Each head of a pick-up turret slides on a 4 mm shaft. This part sits on the shaft's end and carries a vacuum nozzle. Datum: shaft axis; x = 0 is the face of a spring clamp behind it.

- Shaft: reaches x 13, with a flat on top 1.5 above its axis.
- Clamp: 14 wide; a tongue 1 long, from 7.1 to 9 below the axis, must stop this part from turning.
- Nozzle: 4 mm shank on the same axis, collar seated at x 23.5, side port 2.7 behind it. A flat on the collar, 2.3 below the axis, must fix the port's direction. Its spring rests at x 13.9, which also stops its plunger.
- An M3 hose barb feeds the port from the side; an M2 screw takes an earth lead.
- A 3 mm hardened pin at x 8.5, reaching 13.5 below the axis, is pushed outward with up to 8 N. The roller that pushes it rises to 9.5 below the axis.
- A hand may press on the nozzle end with 50 N.
- Low mass; 960 a year.

Small walls, fine threads and a hand's 50 N call for a strong light alloy: 7075-T6, milled on its side, with the bores reamed afterwards.

The shaft bottoms in a bore 13 deep, which fixes the length without measuring. Two M2 set screws bear on its flat. The nozzle's bore comes from the other end and leaves 0.9 between them as spring seat and stop.

The body is 9 wide, but its root widens to 14 to match the clamp, with a notch for the tongue. The belly reaches 8.5 below the axis, 1 mm above the roller. The pin's hole has a flat floor, which keeps 1 mm of wall under the shaft's bore; a drill's point would leave only 0.1.

At the front a step 2.35 below the axis meets the collar's flat, so the nozzle enters one way only. A 0.6 slit and an M2 screw pinch the shank. The slit lies 1.2 off centre, away from the port, so the pinch presses the port's side tight. A side window lightens the middle.

The part in build123d (millimetres):

```python
"""Holder."""

import math
from build123d import *

PITCH = {2: 0.4, 2.5: 0.45, 3: 0.5, 4: 0.7, 5: 0.8, 6: 1, 12: 1.5, 16: 1.5, 18: 1.5}
CLEARANCE = {2: 2.4, 2.5: 2.9, 3: 3.4, 4: 4.5, 5: 5.5, 6: 6.6}
POINT = 0.3  # height of a drill's point over its diameter
MOUTH = 0.3  # lead-in of reamed holes
GRIP, SLIP = 0.02, 0.02  # an m6 dowel's tight and its loose hole, each reamed to +0.005
POST_OUT = 64.5
GUIDE_L = 21.5
SPLINE_D = 4
CLAMP_L = 6.5
CLAMP_W = 14
TONGUE_L, TONGUE_Z, TONGUE_PLAY = 1, -7, 0.1  # the clamp butts the holder, and its tongue keys into the holder's root
HOLDER_L, HOLDER_W, HOLDER_TOP, HOLDER_BELLY, HOLDER_ROOT_L = 23.5, 9, 6.5, 8.5, 3  # its root is as wide as the clamp
CHIN_L, CHIN_Z = 1, -2.35  # the step that keys the nozzle
HOLDER_OUTLINE = [(0, -HOLDER_BELLY), (12, -HOLDER_BELLY), (19, -4.2), (HOLDER_L + CHIN_L, -4.2), (HOLDER_L + CHIN_L, CHIN_Z), (HOLDER_L, CHIN_Z), (HOLDER_L, 7), (18.3, 7),
                  (16.6, 4.4), (12.8, HOLDER_TOP), (0, HOLDER_TOP)]
HOLDER_BORE_L = 13  # the shaft bottoms in it
SET_SCREW_X, WINDOW_X, WINDOW = (7.2, 11), 9.4, (7, 3.4)
EARTH_X, EARTH_Z, PINCH_X, PINCH_Z = 15.9, -3.6, 20.8, 3.8
SLIT_W, SLIT_R, SLIT_CENTRE = 0.6, 10, (22.5, 10.3)
SLIT_Y = 1.2  # away from the port, on whose side the pinch presses the shank tight
STRIKE_D = 3
STRIKE_DEPTH = 5
SHANK_D = 4
SHANK_L = 5.3
SHANK_PLAY = 0.01
PLUNGER_HEAD_L = 1.5
NOZZLE_SPRING = dict(wire=0.25, outer=2.8, active_coils=3, free_length=4.1, fitted_length=2.8)  # the die gets 0.9 N, and 1.6 N at the end of the overtravel
NOZZLE_SEAT_L = SHANK_L + PLUNGER_HEAD_L + NOZZLE_SPRING["fitted_length"]
CLAMP_R = POST_OUT + GUIDE_L
HOLDER_R = CLAMP_R + CLAMP_L
KICKER_Y, PARKED_GAP = 98, 0.5
THROW = 2
ROLLER_D = 6
STRIKE_X = KICKER_Y - THROW + ROLLER_D / 2 + PARKED_GAP + STRIKE_D / 2 - HOLDER_R
CUT = Mode.SUBTRACT
X, Y, Z = Vector(1, 0, 0), Vector(0, 1, 0), Vector(0, 0, 1)


def facing(way, *points):
    """Places on a face that looks along way."""
    return [Location(Plane(origin=point, z_dir=way)) for point in points]


def half_section(points):
    with BuildSketch(Plane.XZ) as section:
        with BuildLine():
            Polyline(*points, close=True)
        make_face()
    return section.sketch


def corners_at(sketch, *points):
    return [min(sketch.vertices(), key=lambda v: math.hypot(v.X - x, v.Y - y)) for x, y in points]


def cutter(kind, *wall):
    """A round hole that goes down from z = 0; wall: its (diameter, depth) corners."""
    with BuildPart() as hole:
        revolve(half_section([(0, 0), *((d / 2, -depth) for d, depth in wall), *([(0, -wall[-1][1])] if wall[-1][0] else [])]), Axis.Z)
    hole.part.label, hole.part.wall = kind, wall
    return hole.part


def through(d, depth):
    return cutter("through", (d, 0), (d, depth))


def reamed_flat(d, depth):
    return cutter("reamed flat", (d + 2 * MOUTH, 0), (d, MOUTH), (d, depth))


def tapped(d, depth, core_depth=None):
    core, end = d - PITCH[d], core_depth or depth + 2 * PITCH[d]
    return cutter("tapped", (d, 0), (d, depth), (core, depth), (core, end), (0, end + POINT * core))


def tapped_through(d, depth):
    return cutter("tapped through", (d, 0), (d, depth))


def sink(hole, places):
    """Cuts that hole at each place of the part being built."""
    with Locations(*places):
        add(hole, mode=CUT)


half = HOLDER_W / 2
with BuildPart() as holder:
    with BuildSketch(Plane.XZ) as side:
        Polygon(*HOLDER_OUTLINE, align=None)
        fillet(corners_at(side, HOLDER_OUTLINE[1], HOLDER_OUTLINE[2], HOLDER_OUTLINE[8]), 1.6)
        fillet(corners_at(side, HOLDER_OUTLINE[3], *HOLDER_OUTLINE[6:8]), 1)
        with Locations((WINDOW_X, 0)):
            RectangleRounded(*WINDOW, 1.3, mode=CUT)
    extrude(amount=half, both=True)
    with Locations((0, 0, -HOLDER_BELLY)):
        Box(HOLDER_ROOT_L, CLAMP_W, HOLDER_BELLY + HOLDER_TOP, align=(Align.MIN, Align.CENTER, Align.MIN))
        Box(TONGUE_L + TONGUE_PLAY, CLAMP_W, HOLDER_BELLY + TONGUE_Z, align=(Align.MIN, Align.CENTER, Align.MIN), mode=CUT)
    sink(reamed_flat(SPLINE_D + SLIP, HOLDER_BORE_L), facing(-X, (0, 0, 0)))
    sink(reamed_flat(SHANK_D + SHANK_PLAY, NOZZLE_SEAT_L), facing(X, (HOLDER_L, 0, 0)))
    sink(reamed_flat(STRIKE_D - GRIP, STRIKE_DEPTH + 0.5), facing(-Z, (STRIKE_X, 0, -HOLDER_BELLY)))  # its flat floor keeps a wall under the shaft's bore
    sink(tapped_through(2, HOLDER_TOP - WINDOW[1] / 2), [(x, 0, HOLDER_TOP) for x in SET_SCREW_X])
    sink(tapped(2, 3.4), facing(-Y, (EARTH_X, -half, EARTH_Z)))
    sink(tapped(3, 3, 4.2), facing(-Y, (PINCH_X, -half, 0)))
    sink(tapped_through(2, half + SLIT_Y), facing(-Y, (PINCH_X, -half, PINCH_Z)))
    sink(through(CLEARANCE[2], half - SLIT_Y), facing(Y, (PINCH_X, half, PINCH_Z)))
    with BuildSketch(Plane.XZ.offset(-SLIT_Y)):
        with Locations((SLIT_CENTRE[0] + SLIT_R / 2, SLIT_CENTRE[1])):
            SlotCenterToCenter(SLIT_R, 2 * SLIT_R)
    extrude(amount=SLIT_W / 2, both=True, mode=CUT)

result = holder.part
```
